A gripper's wedge moves in an opening at the middle of its top face, and rises to 0.3 mm below that face. Keep chips and fingertips out of it. Measure from the gripper's axis and the housing's top face.

The opening reaches 34 mm out between the three jaws. Toward the jaws it runs on into their guideways. When the jaws are open, the cut-away in their noses reaches 45.5 mm out, 0.3 mm below the top face, and is 39.2 mm wide. When they are closed, raised steps on the jaws stand 46 mm out and 1.5 mm above that face.

Three M3 threads, already countersunk to 5.1 mm at 90°, lie 38 mm out, midway between the jaws. No load except a stray knock; coolant mist is possible. Nothing may rise above the jaws. 200 a year.

There is a window of only 0.5 mm toward each jaw: out to 45.5 to hide the cut-away, short of 46 to miss the step. So those three sides lie 45.5 mm from the axis. The three between the jaws lie at 43, which covers the opening and leaves metal round the screws. Corners are R3.

It lies on the housing and must stay under the jaws' 1.5 mm step, so I use 1 mm sheet. Stainless 304 needs no paint against coolant mist. At 200 a year, laser cutting makes the outline without a tool.

An M3 countersunk head is taller than 1 mm. The holes are therefore 5.1 mm wide and countersunk to 6.4, so the heads bear on the cover, reach on into the housing's countersinks and finish flush.

The part in OpenSCAD (millimetres):

```openscad
// Centre cover.

$fn = 96;

JAW_ANGLES = [90, 210, 330];
FLAT_ANGLES = [30, 150, 270];
LID_JAW_FLAT = 45.5;
LID_FLAT = 43;
LID_R = 3;
LID_T = 1;
LID_SCREW_AT = 38;
LID_HOLE = 5.1;
LID_SINK = 6.4;

eps = 0.01;

// The point that lies so far out along a ray from the axis, and so far to its left.
function turned(angle, out, side = 0) =
    [out * cos(angle) - side * sin(angle), out * sin(angle) + side * cos(angle)];

function spots(angles, out, sides = [0]) =
    [for (angle = angles, side = sides) turned(angle, out, side)];

LID_SCREW_SPOTS = spots(FLAT_ANGLES, LID_SCREW_AT);

// Three sides toward the jaws and three between them, with round corners.
module six_sided(jaw_flat, flat, radius) {
    half = (2 * flat - jaw_flat) / sqrt(3);
    offset(r = radius)
        offset(delta = -radius)
            polygon(spots(JAW_ANGLES, jaw_flat, [-half, half]));
}

module lid_outline() {
    six_sided(LID_JAW_FLAT, LID_FLAT, LID_R);
}

// A through hole with a 90 degree countersink, its top face at z = 0.
module countersunk_hole() {
    sink_depth = (LID_SINK - LID_HOLE) / 2;
    translate([0, 0, -LID_T - eps])
        cylinder(d = LID_HOLE, h = LID_T + 2 * eps);
    translate([0, 0, -sink_depth])
        cylinder(r1 = LID_HOLE / 2, r2 = LID_SINK / 2 + eps, h = sink_depth + eps);
}

module cover() {
    difference() {
        linear_extrude(LID_T) lid_outline();
        for (p = LID_SCREW_SPOTS)
            translate([p.x, p.y, LID_T]) countersunk_hole();
    }
}

cover();
```
